- Passes a robot joint's torque from gear to output, and deforms enough for strain gauges to measure it: 345 N m rated, 738 peak.
- Datum: rear face of a crossed roller bearing, bore 100, 16 mm wide. A 0.3 mm shim lies behind its inner ring, which is to be squeezed by 0.03.
- Gear: a 61 mm boss whose face is at +2, with 14 M6 threads on a 52 mm circle. Its thin wall is at −5.2.
- Output flange at +16, with a 75.97 mm spigot back to +14.5 and its hollow's floor at +21.5. M6 screws from it come in on an 88 mm circle at 22.5° steps, except at 45°.
- A 0.2 mm friction shim lies in each bolted face.
- A 30 mm tube passes through.
- Greased; 600 a year.

All the strain should gather where the gauges are. So a stiff hub and a stiff rim are joined only by four spokes, 9 mm wide, 9 mm deep and about 6 mm long. At 345 N m each takes 345 / (4 × 0.0347) = 2,490 N. A spoke is shorter than it is wide, so it shears more than it bends: 2,490 / (9 × 9) = 31 MPa on average, and up to 1.5 times that, 46 MPa, in its middle. Gauges set there at 45° to the spoke see 0.2 to 0.3 mm a metre, which they read well. At peak the shear reaches about 99 MPa, equal to 99 × √3 = 171 MPa of tension, low for heat-treated 42CrMo4.

The piece is turned from bar, and four curved windows, 6 mm wide, are milled between the spokes. The spokes' flat front takes the gauge foil.

The hub has 14 clearance holes, and a shallow recess that centres it on the gear's boss. The rim fills the bearing's bore, and a flange behind carries the shim. It ends 0.2 mm short of the bearing's front, which leaves room for the friction shim. Fifteen M6 threads go right through it.

CAD program (CadQuery, mm):

```python
"""Torque sensor 40. The brief's datum, the bearing's rear face, lies at z = 4 here."""

import math
import cadquery as cq

FIT = 0.03
NIP, SHIM = 0.03, 0.3  # a crossed roller ring is squeezed so much, by a shim that is picked to suit its measured width
FRICTION_SHIM = 0.2  # in each bolted face that carries a joint's torque
CLEAR = {2.5: 2.9, 3: 3.4, 4: 4.5, 5: 5.5, 6: 6.6, 10: 11}

# z runs from the driver board to the output; z = 0 is the face that seats on the link
boss = (61, 52, 8, 6, 6, 14)  # the flexspline's boss: outside, screw circle, thickness, thread, z of its face, screws
roller = (100, 140, 16, 4)  # crossed roller bearing: bore, outside, width, z of its rear face
output = (110, 88, 6)  # output flange: outside, screw circle, thread
sensor = (38, 6, 9)  # inner radius of the rim, width of windows, width of spokes
tube = 30  # outside of the centre tube
places = 16  # on the flange's screw circle

front = roller[3] + roller[2] - FRICTION_SHIM
web_z = boss[4] + boss[2]

GAUGE_LEAD_TURN = 22.5


def chamfered(outline):
    """The corners r, z of a turned outline; a third number breaks that corner by so much."""
    corners = []
    for k, (r, z, *size) in enumerate(outline):
        for other in (outline[k - 1], outline[(k + 1) % len(outline)]) if size else ():
            length = math.dist((r, z), other[:2])
            corners.append((r + (other[0] - r) * size[0] / length, z + (other[1] - z) * size[0] / length))
        corners += [] if size else [(r, z)]
    return corners


def torque_sensor_outline():
    """A hub on the flexspline and a rim in the crossed roller bearing, with four spokes between them."""
    rim, seat, bore, web = sensor[0], roller[0] / 2, tube / 2 + 0.5, boss[4] - 1
    face, shoulder = boss[4] + FRICTION_SHIM, roller[3] + NIP - SHIM
    return [(bore, face), ((boss[0] + FIT) / 2, face), ((boss[0] + FIT) / 2, web, 0.3), (rim, web), (rim, 1),
            (output[0] / 2, 1, 0.3), (output[0] / 2, shoulder), (seat, shoulder), (seat, front, 0.3),
            (rim, front, 0.3), (rim, web_z), (bore, web_z)]


def sensor_windows():
    """Middle radius of the four windows, and the angle between the centres of a window's round ends."""
    rim, width, spoke = sensor
    r = rim - 0.3 - width / 2
    return r, round(90 - 2 * math.degrees(math.asin((width + spoke) / 2 / r)))


def make_window():
    """One window, centred on +x."""
    r, sweep = sensor_windows()
    half = sensor[1] / 2
    inner, outer = r - half, r + half
    c, s = math.cos(math.radians(sweep / 2)), math.sin(math.radians(sweep / 2))
    end_x, end_y = r * c - half * s, r * s + half * c
    return (
        cq.Workplane("XY")
        .moveTo(outer * c, -outer * s)
        .threePointArc((outer, 0), (outer * c, outer * s))
        .threePointArc((end_x, end_y), (inner * c, inner * s))
        .threePointArc((inner, 0), (inner * c, -inner * s))
        .threePointArc((end_x, -end_y), (outer * c, -outer * s))
        .close()
        .extrude(web_z)
    )


def make_torque_sensor():
    part = (
        cq.Workplane("XZ")
        .polyline(chamfered(torque_sensor_outline()))
        .close()
        .revolve(360, (0, 0, 0), (0, 1, 0))
    )

    # Output screws; the place at 45 degrees stays free
    step = 360 / places
    output_holes = (
        cq.Workplane("XY")
        .polarArray(output[1] / 2, 45 + step, 360 - 2 * step, places - 1)
        .circle(output[2] / 2)
        .extrude(front + 1)
    )

    # The flexspline's screws carry the peak torque even at a friction of 0.15.
    # The gauge's lead rises between two of their heads.
    boss_holes = (
        cq.Workplane("XY")
        .polarArray(boss[1] / 2, GAUGE_LEAD_TURN + 180 / boss[5], 360, boss[5])
        .circle(CLEAR[boss[3]] / 2)
        .extrude(web_z + 1)
    )
    part = part.cut(output_holes).cut(boss_holes)

    window = make_window()
    for turn in (45, 135, 225, 315):
        part = part.cut(window.rotate((0, 0, 0), (0, 0, 1), turn))
    return part


result = make_torque_sensor()
```
